A camera pod on an outdoor robot is closed by a flat front plate and has to keep out splash water. The seal between them is to be designed.

- Groove in the pod's rim: 3.6 mm wide, 2 mm deep. Its centre line runs 3 mm inside an outline of 71 × 67 mm, which has one lower corner cut off by 4 mm.
- The plate closes hard on the rim, over the groove.
- Four M3 screws, 8 mm inside the edges near the corners, do all the pressing. The seal must stay clear of them.
- Both faces are sintered nylon, slightly rough, and the plate is only 2.5 mm thick.
- The plate comes off for camera service.
- 40 a year.

A thin nylon plate on four screws bows if the seal is stiff, and rough faces need a seal that gives. Closed-cell foam does both.

The ring is 3 mm wide and 3 mm thick. In the 2 mm groove the closed plate squeezes it by a third, and the plate itself rests on the rim, so the squeeze does not depend on how hard the screws are turned. Solid rubber of this section would not fit: 9 mm² cannot go into a groove of 7.2 mm².

The width leaves 0.3 mm each side, so the ring drops in even where the printed groove is a little tight.

It follows the groove's centre line in one closed piece, without a joint that could leak, and passes outside all four screws. It is laser-cut from sheet; 40 a year do not call for a cutting die.

The part in OpenSCAD (millimetres):

```openscad
// Zoom gasket.

$fn = 96;

ZOOM_POD = [-64, 57, 71, -43, 24];  // rear, front, width, bottom, top
ZOOM_CHAMFER = 4;
MOUTH_RIM = [6, 4];
FACE_SEAL = [3, 3];
POD_FILLET = 1.5;
eps = 0.01;

// The zoom pod's outline, centred across its width only; y = 0 is the camera's tilt axis, 43 above the pod's lower edge. Its lower corner at -x is chamfered.
module pod_section(inset = 0) {
    half = ZOOM_POD[2] / 2 - inset;
    low = ZOOM_POD[3] + inset;
    top = ZOOM_POD[4] - inset;
    corner = ZOOM_CHAMFER - 0.6 * inset;
    hull() {
        polygon([[corner - half, low], [half, low], [-half, low + corner]]);
        for (side = [-1, 1])
            translate([side * (half - POD_FILLET), top - POD_FILLET])
                circle(r = POD_FILLET);
    }
}

// A band round the pod's mouth, its middle so far inside the outline.
module pod_ring(width, height, middle = MOUTH_RIM[0] / 2) {
    difference() {
        linear_extrude(height)
            pod_section(middle - width / 2);
        translate([0, 0, -eps])
            linear_extrude(height + 2 * eps)
                pod_section(middle + width / 2);
    }
}

pod_ring(FACE_SEAL[0], FACE_SEAL[1]);
```
